A performer moves a mechanical forearm by a handle that also holds its two side rails apart. The rails are 25 mm square steel tubes whose inner faces are 164 mm apart, and the handle's centre line lies on the wrist axis, 312 mm from the elbow. An M8 rod runs along that line and pulls against two steel plugs, 22.4 mm square and 8 mm thick, which sit flush in the handle's ends. At full strength the hand pushes with 192 N, through a glove or bare, in dry conditions; four handles are made a year.

The handle has to be hollow for the rod and the plugs, and stiff enough to space the rails. A plain length of 25 × 25 × 1.2 mm S235 tube does all of it. Its 22.6 mm bore takes the 22.4 mm plugs with 0.2 mm to spare, and it matches the rails' width, so the weld runs between equal faces.

It is sawn square to 164 mm, the clear distance between the rails. With 192 N at mid-length the bending is at most 192 × 0.164 / 4 = 7.9 N m, about 10 MPa. The hand closes round roughly 97 mm of perimeter, and the tube's 2 mm outer corners keep the edges off the palm. No hole is drilled in it, since the rod passes through the open bore. It is galvanised together with the welded forearm.

The part in CadQuery (millimetres):

```python
"""Grip."""

import cadquery as cq

SMALL = 25
WALL = 1.2
CORNER = 2
SHIM_RING = 1
DRY_FLANGE = 1
LINK_GAP = DRY_FLANGE + SHIM_RING  # between two links
UPRIGHT_SPACING = 135
RAIL_SPACING = UPRIGHT_SPACING + 2 * (SMALL + LINK_GAP)
RAIL_CLEAR = RAIL_SPACING - SMALL


def rounded_bar(size, corner, length):
    """A square bar with rounded corners that runs along Z."""
    return cq.Workplane("XY").box(size, size, length).edges("|Z").fillet(corner)


tube = rounded_bar(SMALL, CORNER, RAIL_CLEAR).cut(
    rounded_bar(SMALL - 2 * WALL, CORNER - WALL, RAIL_CLEAR)
)

result = tube
```
